- Half of a clamp that carries an underwater gripper by its body. The vehicle's crew must be able to loosen it by hand, turn the gripper on its axis and fix it again.
- Datum: the body's axis. The body is a 36 mm tube with 41 mm rims at both ends.
- The other half lies above the axis, its lower face 0.5 mm above it.
- A mounting plate stands 26 mm behind the axis. An M5 × 12 screw comes through its 5 mm, 8 mm below the axis.
- A hand screw, M5, comes down through the other half 25 mm in front of the axis and ends 8 mm below it.
- Along the tube, the plate gives the clamp 25 mm. Both screws stand in the middle of it.
- Load: 12 N at the jaws, 145 mm from the clamp's middle.
- Sea water; 500 a year.

The rims are wider than the tube, so the clamp can't be slid on. It closes round the tube from two sides, and this half has a 36 mm hollow that ends 0.5 mm short of the axis. The 1 mm gap between the halves is what the hand screw draws in.

The load makes 12 × 0.145 = 1.7 N m, which tries to tip the tube in the clamp. I use the full 25 mm of length, so the forces at its ends stay near 100 N. A hand screw at 0.5 N m pulls with about 0.5 / (0.2 × 0.005) = 500 N.

Under the tube the wall is 4.5 mm. In front, an ear 11.5 mm thick is tapped M5 right through, so the hand screw needs no nut. At the back, a flat face meets the plate, with an M5 thread that runs out into the hollow; the screw ends before it.

The ear reaches 4 mm lower than the hand screw, for the sake of its root. If it ended with the screw, 8 mm below the axis, only 1.7 mm would be left between the hollow and the ear's fillet. The hand screw's 500 N would pull 9 mm from there, which makes 500 × 9 / (25 × 1.7² / 6) = 370 MPa unless a close fit on the tube props the ear, and 6061-T6 yields at about 276 MPa. With the ear's underside 12 mm below the axis, the root is 3.6 mm thick and the pull 10 mm away, which makes 500 × 10 / (25 × 3.6² / 6) = 93 MPa. If the tube bears only at the bottom of the hollow, the 4.5 mm wall there is stressed most: 500 × 25 / (25 × 4.5² / 6) = 150 MPa, still well below yield.

I mill it from 6061-T6 plate and anodise it.

The part in FreeCAD (millimetres):

```python
"""Lower gripper clamp, drawn upside down: x points back to the plate, y down and z along the tube.

The origin lies on the body's axis, in the middle of the clamp's length.
"""

import FreeCAD as App
import Part
from FreeCAD import Vector

GRIP_D = 36
GRIP_CLAMP_Z, GRIP_CLAMP_BACK, GRIP_CLAMP_HOLES, THUMB_X = (-33, -8), 26, 16, -25  # the plate's two M5 screws are 16 apart, one in each half

GRIP_CLAMP_EAR = 12  # leaves 3.6 between the hollow and the ear's fillet
ear_hole = 5

half = (GRIP_CLAMP_Z[1] - GRIP_CLAMP_Z[0]) / 2
corners = [(GRIP_CLAMP_BACK, 0.5), (GRIP_CLAMP_BACK, 14), (13, 22.5), (-10, 22.5), (-18, GRIP_CLAMP_EAR), (-30, GRIP_CLAMP_EAR), (-30, 0.5)]
outline = Part.makePolygon([Vector(x, y, -half) for x, y in corners + corners[:1]])
clamp = Part.Face(outline).extrude(Vector(0, 0, 2 * half))

ear_corner = Vector(-18, GRIP_CLAMP_EAR, 0)
clamp = clamp.makeFillet(5.5, [e for e in clamp.Edges if e.CenterOfMass.distanceToPoint(ear_corner) < 0.01])

clamp = clamp.cut(Part.makeCylinder(GRIP_D / 2, 2 * half, Vector(0, 0, -half)))
clamp = clamp.cut(Part.makeCylinder(ear_hole / 2, GRIP_CLAMP_EAR, Vector(THUMB_X, GRIP_CLAMP_EAR, 0), Vector(0, -1, 0)))
clamp = clamp.cut(Part.makeCylinder(5 / 2, 12, Vector(GRIP_CLAMP_BACK, GRIP_CLAMP_HOLES / 2, 0), Vector(-1, 0, 0)))

result = clamp
Part.show(result)
```
